A friction stay holds each cabinet door of our robot where it's left, even on a ramp. The stay is a 2 mm stainless strip with an 8.4 mm slot. It slides level under the ceiling, between 4.9 and 6.9 mm below it. I need the piece that hangs from the ceiling and guides the slot.

Over and under the stay lies a nylon washer, 8.4 x 16 x 1.6 mm. A wave washer of the same diameters goes above the upper one and must be held at 0.8 mm, where it presses with 18 N. A 12 mm steel washer closes the stack from below. The ceiling is thin sheet with an M4 nut on top.

When a door is pushed against its stop, the slot's end hits your piece sideways with 400 N. Wiped with disinfectant, 400 a year.

The job is round and small, so it is turned, drilled and parted from stainless bar in one chucking, then tumbled. Grade 304 stands the disinfectant and the sliding.

The neck is 8 mm across, 0.4 mm less than the slot. Its length sets the friction: 1.6 + 2 + 1.6 mm of washers and stay, plus 0.8 mm for the wave washer, makes 6.0 mm. The closing washer stops against the neck's end, so tightening the screw can't change the drag.

Above it a collar of 18 mm, 2.5 mm thick, brings the stay to its height and covers the wave washer. It also steadies the piece. The stop's 400 N acts 5.9 mm below the ceiling, and the collar's 9 mm radius turns that into about 260 N in the screw. In the neck, 3.4 mm from the shoulder, the same blow gives 30 MPa. A 4.5 mm bore takes the M4 screw from below.

The model, in CadQuery:

```python
"""Stay guide. Its neck runs in the stay's slot; a wave washer under its shoulder nips the stay between two nylon washers, which hold the door where it is left; z = 0 lies under the ceiling"""

import cadquery as cq

CEILING = 1115
KEEPER_Z = 1108
STAY_W = 18
STAY_T = 2
STAY_PLAY = 0.2
STAY_Z = KEEPER_Z + STAY_PLAY / 2
GUIDE_D = 8
NYLON_T = 1.6
WAVE_FITTED = 0.8
NECK_END, WAVE_SEAT = STAY_Z - NYLON_T, STAY_Z + STAY_T + NYLON_T + WAVE_FITTED
CLEAR = {3: 3.4, 4: 4.5, 5: 5.5, 6: 6.6, 8: 9}

guide = (
    cq.Workplane("XY")
    .circle(STAY_W / 2)
    .extrude(WAVE_SEAT - CEILING)
    .faces("<Z")
    .workplane()
    .circle(GUIDE_D / 2)
    .extrude(WAVE_SEAT - NECK_END)
    .faces("<Z")
    .workplane()
    .hole(CLEAR[4])
)

result = guide
```
